- Stops drops of boiling silicone oil from being thrown up into the nozzles of a diffusion pump, while letting the vapour through.
- It closes an upright aluminium housing of 450 mm bore, with its top face 70 mm above the boiler plate. The hot oil is about 17 mm deep.
- A vapour tube of 101.6 mm outside diameter passes down the middle. It is pushed in from above during assembly, after this part is in place.
- A collecting bell of 0.2 kg hangs from the underside. Its flat collar surrounds the tube and reaches 64 mm from the axis.
- The nozzles fed through this part have about 11,100 mm² of throat between them.
- Vapour at about 270 °C, under vacuum. The part is washed in solvent with its housing.
- Quantity: 60 a year.

Two needs pull against each other here: enough opening for the vapour, and enough metal to stop the drops.

I use a flat disk with 22 holes of 44 mm. They give 22 × 1,520 = 33,400 mm², three times the throats above, so the nozzles and not the baffle govern the flow. Yet they open only 22% of the disk, and most drops thrown straight up strike metal.

Eight holes lie at 100 mm radius and fourteen at 170. The inner row starts 78 mm from the axis, outside the bell's collar, which ends at 64 mm, so the collar blocks none of it. At least 26 mm of metal is left between holes.

The disk is laser cut from 2 mm aluminium 5052, which can be welded to the aluminium housing and grows with it when hot. It is 449.6 mm across, 0.4 mm under the bore, to slip in before welding. The middle hole is 103.6 mm, which gives the tube 1 mm all round.

The model, in FreeCAD:

```python
"""Splash baffle."""

import math

import FreeCAD as App
import Part
from FreeCAD import Vector

FIT_UP = 0.4
SPUN_T = 2
JETS = [(148, 360), (191, 565), (225, 755)]  # the wall under the second, third and fourth nozzle: inside radius, depth of its lip below the pump's inlet; the last is the housing
BASE_R = JETS[-1][0]
SPLASH_HOLE = 44
SPLASH_ROWS = [(100, 8), (170, 14)]
CHIMNEY_D = 101.6
BELL_BORE = CHIMNEY_D + 2
d = 2 * BASE_R - FIT_UP
t = SPUN_T
bore = BELL_BORE

holes = [Part.makeCylinder(bore / 2, t + 2, Vector(0, 0, -1))]
for r, n in SPLASH_ROWS:
    for i in range(n):
        a = 2 * math.pi * i / n
        holes.append(Part.makeCylinder(SPLASH_HOLE / 2, t + 2, Vector(r * math.cos(a), r * math.sin(a), -1)))

result = Part.makeCylinder(d / 2, t).cut(holes)
Part.show(result)
```
